A humanoid's trunk is a cage of two upright ribs, one ahead of the other. Between them, at each side, a plate must hold the drive that swings the arm. The datum is the centre of the drive's output face; distances run inward from it.

- The arm's first link turns directly outside the datum.
- Drive: a 60 mm nose from 1 to 9 mm, then a 72 mm body, whose front shoulder at 9 mm has six M3 threads on a 67 mm circle. It reaches 61 mm in and is put in from the trunk's side.
- Ribs: inner faces 80 mm apart, centred on the drive. Each has two 4.5 mm holes, 23 mm above and below the axis, 10 mm in. M4 screws through them reach 6 mm past the rib's inner face.
- Loads: 36 N m peak about the drive's axis, and as much about a fore-and-aft line.
- Quantity: 2,000 a year.

The plate needs a true bore and threads in its edges, so I mill it from 6061 plate, 10 mm thick.

It lies from 5 to 15 mm in, clear of the turning arm. A 60.05 mm bore centres the drive's nose. Round it a 4 mm ring takes six M3 screws from outside, and behind the ring a 72.4 mm pocket lets the body pass without touching, so only the nose locates.

Width is 80 mm, to fill the gap between the ribs; height is 78 mm, which leaves 2.8 mm above and below the pocket. Level with the axis only 3.8 mm of metal remains beside the pocket, too little for a thread. At the rib's holes, 23 mm up and down, it is 12 mm, enough for M4 tapped 7.2 mm deep.

The fore-and-aft load is the harder one: 36 / 0.046 / 2 = 390 N on each edge screw.

The part in CadQuery (millimetres):

```python
"""Shoulder plate. The shoulder pitch module's output face is z = 0; y is up."""

import cadquery as cq

# The medium joint module: its housing's diameter, bolts and pilot
MEDIUM_OD = 72
MEDIUM_CIRCLE = 67
MEDIUM_SCREW = 3
MEDIUM_NOSE = 60
FRONT_AT = 9
RING_T = 4
RIB_X = 40
SHOULDER_PLATE_T = 10
SHOULDER_SCREWS = 23
CLEAR = {2: 2.4, 2.5: 2.9, 3: 3.4, 4: 4.5, 5: 5.5}
PITCH = {2: 0.4, 2.5: 0.45, 3: 0.5, 4: 0.7, 5: 0.8, 8: 1.25}


def tapped(plane, spots, d, depth):
    """Blind tapped holes, drilled on past the thread."""
    points = cq.Workplane(plane).pushPoints(spots)
    drilled = points.circle((d - PITCH[d]) / 2).extrude(-(depth + round(2.5 * PITCH[d], 1)))
    thread = cq.Workplane(plane).pushPoints(spots).circle(d / 2).extrude(-depth)
    return drilled.union(thread)


def seat(z, d, depth, lead=0.5):
    """A bore with its lead-in."""
    return (
        cq.Workplane("XZ")
        .polyline([(0, z), (d / 2 + lead, z), (d / 2, z + lead), (d / 2, z + depth), (0, z + depth)])
        .close()
        .revolve(360, (0, 0), (0, 1))
    )


rear = RING_T - FRONT_AT - SHOULDER_PLATE_T

plate = (
    cq.Workplane("XY", origin=(0, 0, rear))
    .polyline([(RIB_X, -28), (RIB_X, 30), (22, 39), (-22, 39), (-RIB_X, 30), (-RIB_X, -28), (-22, -39), (22, -39)])
    .close()
    .extrude(SHOULDER_PLATE_T)
    .edges("|Z")
    .fillet(3)
    .cut(seat(rear, MEDIUM_OD + 0.4, SHOULDER_PLATE_T - RING_T))
)

# The seat for a module that is screwed on by its front
plate = plate.cut(seat(-FRONT_AT, MEDIUM_NOSE + 0.05, RING_T)).cut(
    cq.Workplane("XY", origin=(0, 0, -FRONT_AT))
    .polarArray(MEDIUM_CIRCLE / 2, 30, 360, 6)
    .circle(CLEAR[MEDIUM_SCREW] / 2)
    .extrude(RING_T)
)

for s in (1, -1):
    side = cq.Plane(origin=(s * RIB_X, 0, -SHOULDER_PLATE_T), xDir=(0, 1, 0), normal=(s, 0, 0))
    plate = plate.cut(tapped(side, [(SHOULDER_SCREWS, 0), (-SHOULDER_SCREWS, 0)], 4, 7.2))

result = plate
```
